Two of these walls close the left and right of a small camera case on a robot arm.

Each stands between a front and a back panel, both 2 mm thick, 54 mm high and 10 mm apart inside. Measured from mid-height, both panels have slots 7.2 x 2.2 mm, centred 15 mm up and down. The wall is fixed for good to the back panel. The front panel must lift off for repairs and still be located by the wall. The top and bottom walls butt against its inner face, centred 24.4 mm from mid-height and 2 mm thick.

Warm air from the board must get out through the wall, and pupils should be able to see in. The case weighs about 35 g with its contents, and the front is clamped by separate screws, with 10 mm spacers round them between the panels, so the wall carries little. We need 2,000 a year.

A flat wall with tabs locates both panels without any screws of its own. It is laser-cut from 2 mm clear acrylic, which fits the 2.2 mm slots and keeps the board in view.

The body is 50.8 mm long and 10 mm wide, the gap between the panels. That length covers the ends of the top and bottom walls and stops 1.6 mm inside the panels' edges. Two 7 mm tabs on each long edge reach 2 mm out, flush with the panels' outer faces. The rear pair is cemented. The front pair has 0.2 mm of play, so the front panel lifts off.

The middle has a window of 20 x 6.6 mm for the warm air, with 2 mm corners so that cracks do not start there. It lies between the tabs and leaves 1.7 mm of wall in front and behind. That is thin, but the spacers round the front's screws take the clamping load.

The model, in CadQuery:

```python
"""Camera side, lying flat: its height runs along x, with mid-height at x = 0."""

import cadquery as cq

CORNER_R = 2
ACRYLIC = 2
LEDGE = 1.6
CAM_H = 54
CAM_D = 14
CAM_INSIDE = CAM_D - 2 * ACRYLIC
CAM_TAB = 7
CAM_TAB_Y = 15
CAM_WINDOW = (20, 6.6)


def tabbed(length, height, tab, places):
    """A wall that stands between two plates, with a tab through each at these places."""
    return (
        cq.Workplane("XY")
        .rect(length, height)
        .extrude(ACRYLIC)
        .pushPoints([(x, 0) for x in places])
        .rect(tab, height + 2 * ACRYLIC)
        .extrude(ACRYLIC)
    )


window = cq.Workplane("XY").rect(*CAM_WINDOW).extrude(ACRYLIC).edges("|Z").fillet(CORNER_R)

result = tabbed(CAM_H - 2 * LEDGE, CAM_INSIDE, CAM_TAB, (-CAM_TAB_Y, CAM_TAB_Y)).cut(window)
```
